This rail is the front half of the tape track and slides in and out for tape 8 to 88 mm wide. x runs right from the machine's middle, depth forward from the tape-side face, height up from the underside. The tape slides at height 24, its edge 0.7 deep, from x 600 to −609, where a roller presses 25 N. Left of −575 a fixed plate leaves 5.7 mm of depth. Carriages carry it at x −349 and 364.5, screws M4, 6.7 and 16.7 deep. Right of −425 two 1 mm strips lie on it, the upper flush at 25; they take M3 at −405 and 560, 7.9 deep, and 3 mm pins at −390, 100 and 550, 14 deep. Table bearers bolt on in front at x −75, 195, 460, height 15 (M6); 100 N can act there, 223 deep. At −450 the seal head's 48 mm anvil, 8 thick, lies at tape level; its 8 mm pull rod passes 19.5 to 24 deep. In front the head takes 6 mm pins at −479 and −421, height 7, and screws at −462 (M5) and −438 (M4), height 8; its lead guard takes M3 at −499, heights 7 and 17. At −237 an 8 mm sprung anvil dips in on narrow tape, and a punch presses tape and anvil down by up to 1.5 mm. From above, the table takes M4 at −176, 46, 268 and 490, 14 deep, and an edge strip M3 at −325, −265 and −205, 7.9 deep. An M4 screw in front at x 10, height 12, earths rail and table. 150 a year, dry room.

One straight bar has to guide the tape past every station, so I mill it from 6061, 25 × 25 mm and 1,230 mm long with its nose. It stays bare, as the dry room allows: hard anodising would insulate rail and table from their earth, and narrow the pin bores. Right of −425 the tape slides on the strips; left of that it rubs on the aluminium itself, so that stretch must be checked for wear.

The nose carries the flange under the roller. It is 3 mm wide, which leaves 2.7 mm to the fixed plate, and 12 mm high: 25 × 35 / 72 = 12 MPa at its root. The 3 mm fillet there passes the plate's corner by 1 mm on 88 mm tape; one of 5.5 mm would pass by only 0.2 mm, too little for a rail that slides.

On the right the top is 2 mm lower, for the two strips. The bearers' screws enter from the tape side, with heads sunk 7 mm so that pockets pass. The seal anvil gets a bay 48.6 mm wide, with 0.2 mm free beneath it; pins and screws for the seal head enter the outer face.

At −237 a bay 10 mm wide and 12 deep clears the sprung anvil. About 13 mm of width remains. The table's load mostly twists it: 100 × 205 / 930 = 22 MPa of shear.

CAD program (build123d, mm):

```python
"""Front rail."""

import math
from build123d import *

UP = (0, 0, 1)
DOWN = (0, 0, -1)
BACK = (0, 1, 0)
RIGHT = (1, 0, 0)
CUT = Mode.SUBTRACT
PIPE = 9.73
CLEARANCE = {3: 3.4, 4: 4.5, 5: 5.5, 6: 6.6, 8: 9, 12: 13}
COUNTERBORE = {3: 6, 4: 8, 5: 10, 6: 11}
PITCH = {3: 0.5, 4: 0.7, 5: 0.8, 6: 1, 8: 1.25, 12: 1.75, PIPE: 0.907}
TAP_DRILL = {3: 2.5, 4: 3.3, 5: 4.2, 6: 5, 8: 6.8, 12: 10.2, PIPE: 8.8}
DRILL_POINT, LEAD_IN = 118, 0.5
RUN_OUT = 3  # pitches of core hole under a blind thread
PRESS = 0.02
TAPE_W = 24
RAIL = 25
LEDGE_DEEP = 1
RAIL_X = (-574, 600)
TRACK_PLAY = 0.2  # each side of the tape
FRONT_FACE = -23.3
FRONT_LEDGE = TAPE_W + TRACK_PLAY + FRONT_FACE
NOSE_END, NOSE_W, NOSE_H, NOSE_R = -630, 3, 12, 3  # carries the front flange under the pinch roller; its root fillet clears the fixed plate's corner by 1
RAIL_SCREW_Y, ROD_NOTCH = 14, 10
TAPE_LAP = 0.8
FRONT_TABLE_SCREWS = [-176 + 222 * k for k in range(4)]
BEARER_X = (-75, 195, 460)
BEARER_H = 20
RAIL_EARTH = (10, 12)  # each rail's earth screw
STRIP_X = -265
STRIP_W = 16
STRIP_T = 1
STRIP_SCREWS = (-60, 0, 60)
LEDGE_SEAT = RAIL - LEDGE_DEEP - STRIP_T
LEDGE_SCREWS = [(x, TRACK_PLAY + TAPE_LAP - FRONT_LEDGE - STRIP_W / 2) for x in (-405, 560)]  # beyond edge strip and table
TRACK_DOWELS, TRACK_DOWEL = [(x, -RAIL_SCREW_Y) for x in (-390, 100, 550)], (3, 12)  # they keep the guide strip in line
WIDTH_SPAN = 713.5  # between the two carriages
WIDTH_X = (-349, -349 + WIDTH_SPAN)
POST_SCREWS = (-40, -30)
SEAL_X = -450
SEAL_SETTING = (-1, 3.5)
SETTING_SCREW = (12, 8)
SETTING_STOP = (-12, 8)
GUARD_X = -517
GUARD_SCREWS = [(18, 7), (18, 17)]
CROSS_PINS = [(-29, 7), (29, 7)]
CROSS_PIN = (6, 40)
CROSS_PIN_DEEP = 14
SEAL_ANVIL_T = 8
SEAL_BAY_L = 48.6
SEAL_ANVIL_Z = RAIL - LEDGE_DEEP - SEAL_ANVIL_T / 2
SEAL_STEP_Z = SEAL_ANVIL_Z - SEAL_ANVIL_T / 2
SEAL_BAY_Z = SEAL_STEP_Z - 0.2
SEAL_ROD_Y = 23
ROD_NOTCH_Y = SEAL_ROD_Y - SEAL_SETTING[1]
PUNCH_X = -237
DIP_L, DIP_FLOOR_L, DIP_DEEP, DIP_R = 48, 24, 2.5, 6  # the ledges dip at the punch, so that the tape gives with the anvil
ANVIL_BAY_W, ANVIL_BAY_DEEP, ANVIL_BAY_H = 10, 12, 22  # in the rails, which close over the anvil on narrow tape


def at(point, way=UP, spin=0):
    """A place whose z points along way; where way is level, its y points up."""
    across = RIGHT if abs(way[2]) > 0.999 else Vector(UP).cross(Vector(way))
    return Location(Plane(point, across, way)) * Rot(0, 0, spin)


def on_face(y, places):
    """Points (x, z) laid on the upright face at y."""
    return [(x, y, z) for x, z in places]


def about(size, middle=0):
    return (middle - size / 2, middle + size / 2)


def block(xs, ys, zs, mode=Mode.ADD):
    """A box between the given faces."""
    with Locations((sum(xs) / 2, sum(ys) / 2, sum(zs) / 2)):
        Box(*(abs(b - a) for a, b in (xs, ys, zs)), mode=mode)


def patch(us, vs, r=0, mode=Mode.ADD):
    """A rectangle in a sketch, between the given edges."""
    with Locations((sum(us) / 2, sum(vs) / 2)):
        w, h = abs(us[1] - us[0]), abs(vs[1] - vs[0])
        RectangleRounded(w, h, r, mode=mode) if r else Rectangle(w, h, mode=mode)


def bosses(d, points, way, length, mode=Mode.ADD):
    with Locations(*[at(p, way) for p in points]):
        Cylinder(d / 2, length, align=(Align.CENTER, Align.CENTER, Align.MIN), mode=mode)


def holes(d, points, way, depth):
    """Drilled, reamed or, at a thread's major diameter, tapped holes."""
    bosses(d, points, way, depth, CUT)


def cones(d, end_d, points, way, depth):
    with Locations(*[at(p, way) for p in points]):
        Cone(d / 2, end_d / 2, depth, align=(Align.CENTER, Align.CENTER, Align.MIN), mode=CUT)


def drill_point(d):
    return d / 2 / math.tan(math.radians(DRILL_POINT / 2))


def drilled(d, points, way, depth):
    """Blind holes that end in the drill's point."""
    holes(d, points, way, depth)
    cones(d, 0, [Vector(p) + Vector(way) * depth for p in points], way, drill_point(d))


def tapped(m, points, way, depth):
    """Blind threads, with the core hole running on under them."""
    holes(m, points, way, depth)
    drilled(TAP_DRILL[m], points, way, depth + RUN_OUT * PITCH[m])


def seats(d, points, way, depth):
    """Reamed or bored holes with a lead-in."""
    holes(d, points, way, depth)
    cones(d + 2 * LEAD_IN, d, points, way, LEAD_IN)


def counterbored(m, points, way, depth, sunk):
    holes(CLEARANCE[m], points, way, depth)
    holes(COUNTERBORE[m], points, way, sunk)


def dip_outline():
    """The corners (x, z) of the ledges' dip at the punch; its ramps run on above the ledge, and the middle two are those of its floor."""
    (left, right), level = about(2 * DIP_L - DIP_FLOOR_L, PUNCH_X), RAIL - LEDGE_DEEP
    return [(left, 2 * RAIL), (left, level + DIP_DEEP), *[(x, level - DIP_DEEP) for x in about(DIP_FLOOR_L, PUNCH_X)], (right, level + DIP_DEEP), (right, 2 * RAIL)]


def rail(side, ledge, table_screws, top=RAIL):
    """What both rails have; side is the way that is outward, top the face that the screws of table and edge strip enter."""
    block(RAIL_X, (0, side * RAIL), (0, RAIL))
    block(RAIL_X, (0, side * ledge), (RAIL - LEDGE_DEEP, RAIL), CUT)  # tape track, EIA-481
    tapped(4, [(x, side * RAIL_SCREW_Y, top) for x in table_screws], DOWN, 10)
    tapped(3, [(STRIP_X + x, side * (ledge - TRACK_PLAY - TAPE_LAP + STRIP_W / 2), top) for x in STRIP_SCREWS], DOWN, 8)
    counterbored(6, [(x, 0, RAIL - BEARER_H / 2) for x in BEARER_X], (0, side, 0), RAIL, 7)
    block(about(SEAL_BAY_L, SEAL_X), (0, side * RAIL), (SEAL_BAY_Z, RAIL), CUT)
    for m, (x, z) in ((5, SETTING_SCREW), (4, SETTING_STOP)):
        tapped(m, [(SEAL_X + side * x, side * RAIL, z)], (0, -side, 0), 3 * m)
    seats(CROSS_PIN[0] - PRESS, [(SEAL_X + x, side * RAIL, z) for x, z in CROSS_PINS], (0, -side, 0), CROSS_PIN_DEEP)
    holes(ROD_NOTCH, [(SEAL_X, side * ROD_NOTCH_Y, 0)], UP, RAIL)  # notch for the pull rod
    block(about(ROD_NOTCH, SEAL_X), (side * ROD_NOTCH_Y, side * RAIL), (0, RAIL), CUT)
    bay = side * (ANVIL_BAY_DEEP - ANVIL_BAY_W / 2)
    holes(ANVIL_BAY_W, [(PUNCH_X, bay, 0)], UP, ANVIL_BAY_H)
    block(about(ANVIL_BAY_W, PUNCH_X), (0, bay), (0, ANVIL_BAY_H), CUT)
    with BuildSketch(Plane.XZ, mode=Mode.PRIVATE) as dip:
        Polygon(*dip_outline(), align=None)
        fillet(dip.vertices().group_by(Axis.Y)[0], DIP_R)
    extrude(dip.sketch, ledge, dir=(0, side, 0), mode=CUT)
    tapped(4, on_face(side * RAIL, [RAIL_EARTH]), (0, -side, 0), 10)


with BuildPart() as piece:
    rail(-1, FRONT_LEDGE, FRONT_TABLE_SCREWS, LEDGE_SEAT)
    block((SEAL_X, RAIL_X[1]), (0, -RAIL), (LEDGE_SEAT, RAIL), CUT)  # for the ledge strip and the guide strip
    tapped(3, [(x, y, LEDGE_SEAT) for x, y in LEDGE_SCREWS], DOWN, 8)
    tapped(3, [(GUARD_X + x, -RAIL, z) for x, z in GUARD_SCREWS], BACK, 8)
    seats(TRACK_DOWEL[0] - PRESS, [(x, y, LEDGE_SEAT) for x, y in TRACK_DOWELS], DOWN, TRACK_DOWEL[1] - RAIL + LEDGE_SEAT)
    with BuildSketch(Plane.XY.offset(RAIL - LEDGE_DEEP)) as nose:
        patch((NOSE_END, RAIL_X[0]), (0, -NOSE_W))
        patch((RAIL_X[0], RAIL_X[0] + NOSE_R), (0, -RAIL))
        fillet(nose.vertices().sort_by_distance((RAIL_X[0], -NOSE_W))[0], NOSE_R)
    extrude(amount=-NOSE_H)
    counterbored(4, [(x, y - FRONT_FACE, RAIL) for x in WIDTH_X for y in POST_SCREWS], DOWN, RAIL, 10)

result = piece.part
```
